Tolerances along a gearhead's input shaft add up to a gap of 0.2 to 0.8 mm behind its rear bearing, and this piece fills it so that the shaft keeps 0.1 mm of end play at most. The bearing's outer ring covers 38.4 to 42 mm in diameter; it faces a shoulder in a 42 mm seat, open inside 39 mm, and both turn together in grease. It carries only the shaft's end thrust. One goes into each of 1,500 gearheads a year, chosen after measuring.

The gap differs from unit to unit, so the answer is a set of flat rings of one outline and several thicknesses, with 0.5 mm as the middle one. Hard spring steel strip is sold to close thickness and does not bed down under thrust. A laser cuts every thickness with the same program.

The bore is 39 mm, matching the shoulder, so the ring touches only the bearing's outer ring and stays off the shield. The outside is 41.6 mm, which drops into the 42 mm seat with 0.2 mm a side and lies flat without catching in the corner.

The part in CadQuery (millimetres):

```python
"""Shim."""

import cadquery as cq

SHIM = (39, 41.6, 0.5)  # picked at assembly from 0.2 to 0.8 thick, for 0.1 of end play at most


def make_washer(bore, outside, thickness):
    return cq.Workplane("XY").circle(outside / 2).circle(bore / 2).extrude(thickness)


result = make_washer(*SHIM)
```
